At the tip of a robot's swinging track arm, a sprocket turns on two 17 × 30 × 7 mm bearings. They lie against a 6 mm web in the sprocket, so their outer faces stand 10 mm either side of the arm's mid-plane. We need the fixed axle inside them, which also tensions the track.

The arm's two plates have their inner faces 25 mm either side of the mid-plane. One M5 bolt, 344 mm from the arm's hub, passes through the outer plate and screws into a thread in the inner one. The inner plate also has a half-circle slot, 4.5 mm wide, at a radius of 10.5 mm round that bolt.

To tension the chain, the sprocket's axis must move from 340 to 348 mm from the hub, and stay there under shock. The drive's limit of 110 Nm puts 324 N on the tip. Outdoor use, with mud. Four per robot, 40 a year.

The bolt stays put and the sprocket has to move 8 mm, so I drill the bolt's hole 4 mm off the axle's centre. Turning the axle half round the bolt moves the sprocket by the full 8 mm.

An M4 thread in the axle's inner end, 10.5 mm from the bolt, follows the plate's slot. A key in that screw swings the axle, and tightening both screws clamps it between the plates. For this the axle fills the whole 50 mm.

The thread's centre lies 6.5 mm from the axle's own centre, so on a 17 mm diameter it would have no wall left beside it. A 21 mm collar on that side leaves 2 mm round it and is also the bearings' stop. A retaining clip holds them at the other end.

Beside the bolt's hole the wall is 1.75 mm, and 1.35 mm at the clip's groove, so I choose 7075. The axle is turned and parted off, and the two off-centre holes are drilled in a jig.

The model, in CadQuery:

```python
"""Tip axle. About the sprocket's axis. A key in its lock screw swings it round the bolt, and both screws then clamp it between the plates."""

import cadquery as cq

BEARINGS = {6004: (20, 42, 12), 6005: (25, 47, 12), 6805: (25, 37, 7), 6901: (12, 24, 6), 6902: (15, 28, 7), 6903: (17, 30, 7), 6904: (20, 37, 9), 6905: (25, 42, 9), 6909: (45, 68, 12),
            7002: (15, 32, 9), 7003: (17, 35, 10), 71901: (12, 24, 6), 71902: (15, 28, 7)}  # the last four have angular contact
CIRCLIPS = {15: (14.3, 1), 17: (16.2, 1), 20: (19, 1.2), 25: (23.9, 1.2), 45: (42.5, 1.75), 58: (55, 2)}  # DIN 471: groove, thickness
TIP_WEB = 3  # half the shoulder between a tip sprocket's two bearings
FLIPPER_GAP = 50
TIP_THROW, TIP_LOCK, TIP_COLLAR = 4, 10.5, 21  # the lock screw stands this far from the bolt
COARSE = {2.5: 0.45, 3: 0.5, 4: 0.7, 5: 0.8, 6: 1, 8: 1.25}
CLEARANCE = {2.5: 2.9, 3: 3.4, 4: 4.5, 5: 5.5, 6: 6.6, 8: 9}


def tapped(point, m, depth):
    """A blind thread, upward from a point; the core hole runs three pitches further."""
    thread = cq.Workplane("XY", origin=point).circle(m / 2).extrude(depth)
    core = cq.Workplane("XY", origin=point).circle((m - COARSE[m]) / 2).extrude(depth + 3 * COARSE[m])
    return thread.union(core)


TIP_HALF = TIP_WEB + BEARINGS[6903][2]

(groove, t), d, half = CIRCLIPS[17], BEARINGS[6903][0], FLIPPER_GAP / 2
lead_in = 0.3
collar, seat, end = TIP_COLLAR / 2, d / 2, (d - 0.04) / 2

# two bearings 6903 lie between its collar and a DIN 471 clip
part = (
    cq.Workplane("XZ")
    .polyline([
        (0, -half),
        (collar - lead_in, -half),
        (collar, -half + lead_in),
        (collar, -TIP_HALF - lead_in),
        (collar - lead_in, -TIP_HALF),
        (seat, -TIP_HALF),
        (seat, TIP_HALF),
        (groove / 2, TIP_HALF),
        (groove / 2, TIP_HALF + t + 0.1),
        (end, TIP_HALF + t + 0.1),
        (end, half - lead_in),
        (end - lead_in, half),
        (0, half),
    ])
    .close()
    .revolve(360, (0, 0, 0), (0, 1, 0))
)
bolt = cq.Workplane("XY", origin=(TIP_THROW, 0, -half)).circle(CLEARANCE[5] / 2).extrude(FLIPPER_GAP)
part = part.cut(bolt).cut(tapped((TIP_THROW - TIP_LOCK, 0, -half), 4, 9))

result = part
```
